This piece joins the left hinge of a pair of party sunglasses to the wearer's ear, and its bending helps to grip the head. Measure from the vertical hinge axis: outboard, back, up.

- **Lug on the front:** 4 mm across, 2.55 mm high, centred 0.7 mm up, with a 1.5 mm bore. Its stem runs forward to the lens, 3.2 mm ahead.
- **Open stop:** a land 2.2 mm ahead, 1.8 to 3.3 mm outboard; inboard of it there is 0.3 mm more room.
- **Pivot:** bought M1.4 x 7 thread-forming screw from above; head 2.5 x 0.6 mm, last 3 mm threaded.
- **Head:** midline 66.5 mm inboard, half-width 70 to 80 mm; ear 100 mm back, 12 mm down.
- **Grip:** 0.3 to 1.2 N. The front and hinge yield about 12 mm per newton at the ear.
- **Pulling on:** 1.5 N outward there.
- **Folded:** stay within 136 mm inboard and 38 mm down.

It must be clear, match the coloured front and survive drops. Yearly need: 300,000.

Clear, tough and springy points to injection-moulded polycarbonate, dyed through.

The bar is 3 mm thick and about 8 mm high near the hinge, which gives 100³/(3 x 2300 x 18) = 8 mm per newton. With the front's 12 that makes 20. The bar curves inward until its inner face is about 60.5 mm from the midline at the ear, so the heads feel 9.5/20 = 0.5 N to 19.5/20 = 1.0 N. Pulling on stresses the plain bar by 1.5 x 95/(8 x 3²/6) = 12 MPa, and the end of the fork's slot somewhat more.

Behind the ear it drops about 35° into a rounded paddle.

A fork takes the lug in a slot 2.6 mm high at the axis, open toward the lens and head so that the lug can swing. The upper knuckle has a 1.5 mm clearance hole. The lower one has a 1.2 mm pilot, where the thread grips for 2.8 mm. Tightening closes the fork on the lug for friction. The square front end meets the land.

The model, in FreeCAD:

```python
"""Left temple."""

import math

import FreeCAD as App
import Part
from FreeCAD import Vector

PIN = Vector(66.5, 10.1, 38)
KNUCKLE_R = 2.2
ROOT_R = 0.5
UPPER_H, SLOT_H, LOWER_H = 2, 2.6, 3.4
FORK_X, FORK_L, FORK_H = 2.5, 5, UPPER_H + SLOT_H + LOWER_H
GUSSET_ANGLE, GUSSET_R = 40, 4
SLOT_X, SLOT_L, SLOT_Z = 2.5, 5, LOWER_H + (SLOT_H - FORK_H) / 2  # the slot's floor, round end and mid height
SLOT_DRAFT = 0.5
SCREW_D = 1.4
SCREW_PITCH = 0.3
PILOT_D, RECESS_D, RECESS_DEPTH = 1.2, 2.7, 0.7  # holes for the M1.4 screw
SHANK_DEPTH = UPPER_H + SLOT_H + SCREW_PITCH  # the clearance hole reaches into the lower knuckle and leads the thread in
BORE_D = 1.5
BORE_Y = (SCREW_D - BORE_D) / 2  # half the play, toward the lens in the lug and back in the fork: the open temple has no lost motion
TEMPLE_X, TEMPLE_T, TEMPLE_EDGE_R, TIP_R = 2.1, 3, 1, 2.8
TEMPLE_BOW = [(TEMPLE_X, -4), (1, 70), (-16, 140)]
TEMPLE_TOP = [(FORK_L, FORK_H / 2), (40, 1.5), (80, -2.5), (100, -6.5), (115, -16), (135.5, -28.5)]
TEMPLE_UNDER = [(FORK_L, -FORK_H / 2), (40, -6.5), (78, -9.5), (99, -12.5), (111, -20.5), (129, -34)]


def fork_slot():
    """The room for the lug in the fork: open toward the front and the head, with draft, a round end and a rounded floor."""
    draft = SLOT_X * math.tan(math.radians(SLOT_DRAFT))
    floor_r, mouth_r = SLOT_H / 2 - draft, SLOT_H / 2 + draft
    y = SLOT_L - floor_r
    floor_mid, mouth_mid = Vector(SLOT_X, y, SLOT_Z), Vector(-SLOT_X, y, SLOT_Z)
    floor_top, mouth_top = Vector(SLOT_X, y, SLOT_Z + floor_r), Vector(-SLOT_X, y, SLOT_Z + mouth_r)
    floor_low, mouth_low = Vector(SLOT_X, y, SLOT_Z - floor_r), Vector(-SLOT_X, y, SLOT_Z - mouth_r)
    section = Part.Face(Part.makePolygon([floor_low, floor_top, mouth_top, mouth_low, floor_low]))
    half = Part.Face(Part.makePolygon([floor_mid, floor_top, mouth_top, mouth_mid, floor_mid]))
    straight = section.extrude(Vector(0, -SLOT_L - y, 0))
    round_end = half.revolve(floor_mid, Vector(-1, 0, 0), 180)
    slot = straight.fuse(round_end).removeSplitter()
    # the floor's edges, without the one at the open front
    edges = [
        e for e in slot.Edges
        if e.BoundBox.XMin > SLOT_X - 0.01 and e.BoundBox.YMax > 0
    ]
    return slot.makeFillet(ROOT_R, edges)


def bow_point(y, offset):
    """The point at y on the temple's bow, offset away from the head."""
    bow = Part.Arc(*[Vector(*p) for p in TEMPLE_BOW]).toShape().Curve
    centre, r = bow.Center, bow.Radius + offset
    return Vector(centre.x + math.sqrt(r**2 - (y - centre.y) ** 2), y)


def nose_point(angle):
    """The point at an angle on the knuckle's round nose."""
    a = math.radians(angle)
    return Vector(KNUCKLE_R * math.cos(a), KNUCKLE_R * math.sin(a))


def rounded_edge(points, inward):
    """The temple's edge through the points, the arc that rounds its corner at the tip, and the arc's end on the tip."""
    points = [Vector(0, *p) for p in points]
    x_axis = Vector(1, 0, 0)
    tip = Vector(0, *TEMPLE_TOP[-1])
    tip_inward = (Vector(0, *TEMPLE_UNDER[-1]) - tip).cross(x_axis)
    tip_inward.normalize()
    curve = Part.BSplineCurve()
    curve.interpolate(
        Points=points,
        InitialTangent=Vector(0, 1, 0),
        FinalTangent=points[-1] - points[-2],
    )
    spline = curve.toShape()
    first, last = spline.FirstParameter, spline.LastParameter
    # halve the range until the arc touches both the spline and the tip
    low, high = (first + last) / 2, last
    for _ in range(50):
        d = (low + high) / 2
        start = spline.valueAt(d)
        centre = start + x_axis.cross(spline.tangentAt(d)) * (inward * TIP_R)
        if (centre - tip).dot(tip_inward) > TIP_R:
            low = d
        else:
            high = d
    end = centre - tip_inward * TIP_R
    outward = start + end - centre * 2
    outward.normalize()
    middle = centre + outward * TIP_R
    return curve.toShape(first, d), Part.Arc(start, middle, end).toShape(), end


# from above: the bar, bowed toward the head, and the knuckle with its gusset
y_mid, y_end = TEMPLE_BOW[1][1], TEMPLE_BOW[2][1]
inner = [bow_point(y, -TEMPLE_T / 2) for y in (-KNUCKLE_R, y_mid, y_end)]
outer = [bow_point(y, TEMPLE_T / 2) for y in (y_end, y_mid, -KNUCKLE_R)]
bar = Part.Face(Part.Wire([
    Part.Arc(*inner).toShape(),
    Part.makeLine(inner[-1], outer[0]),
    Part.Arc(*outer).toShape(),
    Part.makeLine(outer[-1], inner[0]),
])).extrude(Vector(0, 0, 2 * PIN.z))
nose = nose_point(90 + GUSSET_ANGLE)
gusset = nose + Vector(
    FORK_L * math.cos(math.radians(GUSSET_ANGLE)),
    FORK_L * math.sin(math.radians(GUSSET_ANGLE)),
)
nose_end = Vector(0, -KNUCKLE_R)
fork_corner = Vector(FORK_X, -KNUCKLE_R)
knuckle = Part.Face(Part.Wire([
    Part.makeLine(gusset, nose),
    Part.Arc(nose, nose_point(180 + GUSSET_ANGLE / 2), nose_end).toShape(),
    Part.makeLine(nose_end, fork_corner),
    Part.makeLine(fork_corner, gusset),
])).extrude(Vector(0, 0, 2 * PIN.z))
plan = bar.fuse(knuckle).removeSplitter().translated(Vector(0, 0, -PIN.z))
gusset_edge = min(plan.Edges, key=lambda e: e.CenterOfMass.distanceToPoint(gusset))
plan = plan.makeFillet(GUSSET_R, [gusset_edge])

# from the side: bent down behind the ear
top, top_arc, top_end = rounded_edge(TEMPLE_TOP, -1)
under, under_arc, under_end = rounded_edge(TEMPLE_UNDER, 1)
fork = [TEMPLE_TOP[0], (-FORK_L, FORK_H / 2), (-FORK_L, -FORK_H / 2), TEMPLE_UNDER[0]]
fork_edges = Part.makePolygon([Vector(0, *p) for p in fork]).Edges
profile = Part.Wire(
    [*fork_edges, under, under_arc, Part.makeLine(under_end, top_end), top_arc, top]
)
side = Part.Face(profile).extrude(Vector(2 * PIN.x, 0, 0)).translated(Vector(-PIN.x, 0, 0))

temple = plan.common(side)
flanks = sorted(temple.Faces, key=lambda f: f.Area)[-2:]
# all edges of the flanks but the upright ones
flank_edges = [e for f in flanks for e in f.Edges if e.BoundBox.YLength > 0.01]
temple = temple.makeFillet(TEMPLE_EDGE_R, flank_edges)
temple = temple.cut(fork_slot())

# the screw's tip forms the thread in the lower knuckle; its plain shank passes the upper one freely and bears toward the lens
pilot = Part.makeCylinder(PILOT_D / 2, 2 * FORK_H, Vector(0, 0, -FORK_H))
recess = Part.makeCylinder(RECESS_D / 2, FORK_H, Vector(0, 0, FORK_H / 2 - RECESS_DEPTH))
shank = Part.makeCylinder(BORE_D / 2, SHANK_DEPTH, Vector(0, -BORE_Y, FORK_H / 2 - SHANK_DEPTH))
result = temple.cut(pilot).cut(recess).cut(shank)
Part.show(result)
```
